Function: keep a drone's battery from sliding lengthwise on its tray. One piece stands at each end of the battery; 400 a year.

- Battery: 34 wide, 27 high, 185 g, on a 1 mm pad. A strap holds it down.
- Tray: 2 mm plywood, which can be slotted as needed.
- A side wall runs along each side of the battery, 2 thick and 14 high, its middle 20 from the centre line. This piece has to cross both walls and lock with them. They are slotted from the top down to 7 mm above the tray.
- Worst case: a tail landing at 1 m/s, stopped within 5 mm. That is 100 m/s², so the battery pushes with 19 N, centred 14.5 mm above the tray.
- Pupils handle it often. No sharp corners upward.

The battery pushes 14.5 mm above the tray, so a low kerb would let it ride up. I make the stop 18 mm high, past that centre. The push then tries to tip it with 19 x 14.5 = 280 N mm, which tabs alone would hold badly. The side walls hold it upright: two slots 2.2 mm wide and 7.1 mm deep, cut from below, halve it into them.

It is 49 mm wide, so 3.4 mm of wood stands outside each slot. Two tabs, 8 mm wide, go through the tray 10 mm each side of the middle and take the push: 19 / (2 x 8 x 3) = 0.4 MPa.

Plywood 3 mm thick, laser-cut, gives slots that fit without trimming, and the box needs no screws, only glue. The two upper corners are rounded to 4 mm.

The model, in CadQuery:

```python
"""Battery stop. One at each end of the battery, halved into both cheeks. Flat: y up from the tray."""

import cadquery as cq

GLUE = 0.1  # bond line
PLY_T = 2
STOP_SIZE, STOP_T, TAB_W, STOP_TAB_X = (49, 18), 3, 8, 10
CHEEK_X = 20
CHEEK_H = 14

tabs = (
    cq.Workplane("XY", origin=(0, -PLY_T / 2, 0))
    .rarray(2 * STOP_TAB_X, 1, 2, 1)
    .rect(TAB_W, PLY_T)
    .extrude(STOP_T / 2, both=True)
)
slots = (
    cq.Workplane("XY")
    .rarray(2 * CHEEK_X, 1, 2, 1)
    .rect(PLY_T + 2 * GLUE, CHEEK_H + 2 * GLUE)
    .extrude(STOP_T, both=True)
)

stop = (
    cq.Workplane("XY")
    .box(*STOP_SIZE, STOP_T, centered=(True, False, True))
    .edges("|Z and >Y")
    .fillet(4)
    .union(tabs)
    .cut(slots)
)

result = stop
```
